Two solar modules lie side by side on a rail, and this piece presses both frames down. Take the frames' top as datum.

The frames are 30 to 50 mm high and stand on the rail. The gap between them should be 18 to 25 mm, and this piece sets it. Each frame needs 400 mm² of bearing. Nothing may stand more than 5 mm above the datum.

An M8 screw pulls down in the middle with 6.25 kN. Its head is 13 mm across and 8 mm high, on a 0.8 mm washer; a retaining washer, 14 × 0.5 mm, sits below this piece. The screw runs into a foot 17 mm thick along the rail, whose top is 17.5 mm above the rail. The foot should keep this piece square while the frames are laid.

It stays outdoors for 25 years. Plan for 400,000 a year at a low price.

On 30 mm frames the foot's top is only 12.5 mm below the datum, and the screw head must still be sunk. That fixes the middle. The web lies from 5.5 to 10.5 mm down, which puts the head 3.3 mm above the frames, just under the 3.5 mm crowns, and leaves 1.5 mm between retaining washer and foot. The web's 5 mm carries the screw's pull; I estimate up to 200 MPa beside the washer, to be tested.

Two skirts 1.6 mm thick straddle the foot with 0.4 mm a side and set a 21 mm gap. They reach 29 mm down, 1 mm short of the rail on the thinnest frame. Above 46.5 mm they leave the foot, and only the frames guide the cap.

Each wing laps 8 mm over 70 mm, with 504 mm² of flat. Its load bends the 3.25 mm upright beside the screw head, with 3,125 × 5.6 / (70 × 3.25² / 6) = 142 MPa if it spreads evenly.

All this is one open section, so it is extruded in 6061-T6, sawn and drilled 8.5 mm.

The model, in CadQuery:

```python
"""Cap."""

import cadquery as cq

EDGE_R = 0.4  # least corner of an extrusion die
CAP_L, CAP_W, CAP_H = 70, 37, 32.5
MODULE_GAP, TROUGH_W, TROUGH_DEPTH = 21, 14.5, 9
WING_T, TIP_T, CROWN_X, CROWN_R, SKIRT_T = 3.5, 0.9, 13.5, 14, 1.6
WEB_T = 5
CLEAR_D = 8.5  # clearance hole for M8
WEB_TOP = WING_T - TROUGH_DEPTH
WEB_UNDER = WEB_TOP - WEB_T


def mirrored(half):
    """The corners (across, up, radius) of a symmetric section, from those of its right half."""
    return half + [(-u, v, r) for u, v, r in reversed(half)]


CAP_SECTION = mirrored([
    (MODULE_GAP / 2 - SKIRT_T, WEB_UNDER, 0.8),  # skirt
    (MODULE_GAP / 2 - SKIRT_T, WING_T - CAP_H, 0.7),
    (MODULE_GAP / 2, WING_T - CAP_H, 0.7),
    (MODULE_GAP / 2, 0, EDGE_R),  # wing
    (CAP_W / 2, 0, EDGE_R),
    (CAP_W / 2, TIP_T, EDGE_R),
    (CROWN_X, WING_T, CROWN_R),
    (TROUGH_W / 2, WING_T, EDGE_R),  # trough
    (TROUGH_W / 2, WEB_TOP, 0.6),
])

cap = (
    cq.Workplane("XZ")
    .polyline([(u, v) for u, v, _ in CAP_SECTION])
    .close()
    .extrude(CAP_L / 2, both=True)
)
for u, v, r in CAP_SECTION:
    corner = cq.selectors.BoxSelector((u - 0.01, -1, v - 0.01), (u + 0.01, 1, v + 0.01))
    cap = cap.edges("|Y").edges(corner).fillet(r)

result = cap.cut(cq.Workplane("XY").circle(CLEAR_D / 2).extrude(CAP_H, both=True))
```
